A survey drone that lands vertically on grass stands on a nose leg and two main legs. This part is a main leg. Distances run up its axis from the centre of its lower end.

- Leans 28° inward toward the top, in the plane across the aircraft
- Held in two blocks with 28.1 mm bores, each 20 mm high, centred at 385 and 535 mm
- An M6 bolt crosses the upper block at 535 mm, running fore and aft, and keeps the leg from sliding
- Passes through a 30 mm hole in the skin below the lower block
- A domed rubber plug, 28 mm across, closes the lower end and touches the ground 14 mm below the datum; its shank can be chosen to suit
- Landing: 1,870 N upward at the foot, with 935 N sideways in any direction, without permanent bend
- Outdoors, wet grass
- 80 a year

The worst section is the lower face of the lower block, 375 mm up the leg. The upward force acts there on 176 mm and the sideways force on 345 mm, together about 650 N m.

The blocks fix the outside at 28 mm, which leaves wall and material. In 7075-T6, which yields near 500 MPa, a 4 mm wall has a section modulus of 1,590 mm³ and sees 410 MPa. A 3 mm wall would see 490 MPa and have nothing left. The leg weighs about 0.47 kg.

It is a straight tube, sawn to 550 mm, so it ends 15 mm above the bolt. The only other feature is a 6.2 mm cross hole for that bolt. The hole lies in the upper block, where the bending has fallen to almost nothing, so it does not weaken the leg where it matters. Paint keeps the wet off up to 370 mm. Above that the leg is masked: the blocks' bores leave only 0.05 mm a side, and a coat of paint is as thick as that or thicker. Wet still comes in through the skin's hole round the leg, and bare 7075 would pit at the worst section. So the whole tube, sawn and drilled, is anodised 0.01 mm thick before it is painted, which adds only about 0.005 mm a side.

The part in OpenSCAD (millimetres):

```openscad
// Main leg.

$fn = 96;

MAIN_LEG_D = 28;
MAIN_LEG_WALL = 4;
MAIN_LEG = 550;
LEG_PIN = 15;

// The room of a drilled hole, through the leg along y.
module bore(z, d, depth) {
    translate([0, 0, z])
        rotate([90, 0, 0])
            cylinder(d = d, h = depth, center = true);
}

difference() {
    linear_extrude(MAIN_LEG)
        difference() {
            circle(MAIN_LEG_D / 2);
            circle(MAIN_LEG_D / 2 - MAIN_LEG_WALL);
        }
    bore(MAIN_LEG - LEG_PIN, 6.2, 2 * MAIN_LEG_D);
}
```
